A hollow M5 × 0.5 screw sits at the bottom of an air port and limits a valve's stroke. It is set to a few hundredths of a millimetre, and this piece has to keep it there.

- The screw stands 2.35 mm above the port's flat aluminium floor. Its top has a 2.5 mm hexagon socket.
- A key holds the screw still while this piece is tightened round it.
- The only way in is the port itself, a 1/8 NPT thread with 8.95 mm clear.
- An air fitting later comes down to 5.0 mm above the floor.
- Air flows through the screw and must not be blocked.
- The valve's stem knocks the screw upwards with up to 490 N, ten million times, at up to 120 °C. The valve is also baked at 200 °C, held open with its stem against the screw. 5,000 a year.

There is no room for a spanner in an 8.95 mm port, so a hexagon nut is out. This is a round nut, 7.7 mm across, with a slot across its top. A tubular driver turns it by the slot, and the key passes through the driver's middle to hold the screw.

It is 2.5 mm high, five pitches of the fine thread. The slot is 1.5 mm wide and 0.8 mm deep and leaves 1.7 mm of unbroken thread below it. The nut ends 2.5 mm short of the fitting, and the screw ends just below its top, so the air path stays open.

The flat underside bears on the port's floor and pulls the screw's thread tight, which takes out the play that knocking would work on. I turn it from 316, then tap and slot it.

The model, in CadQuery:

```python
"""Lock nut."""

import cadquery as cq

BREAK = 0.3
ADJUSTER_THREAD = 5, 0.5
LOCK_D, LOCK_H, LOCK_SLOT_W, LOCK_SLOT_DEEP = 7.7, 2.5, 1.5, 0.8

nut = (
    cq.Workplane("XY")
    .circle(LOCK_D / 2)
    .extrude(LOCK_H)
    .edges("%CIRCLE")
    .chamfer(BREAK)
    .faces(">Z")
    .workplane()
    .hole(ADJUSTER_THREAD[0])
    .faces(">Z")
    .workplane()
    .rect(LOCK_SLOT_W, 2 * LOCK_D)
    .cutBlind(-LOCK_SLOT_DEEP)
)

result = nut
```
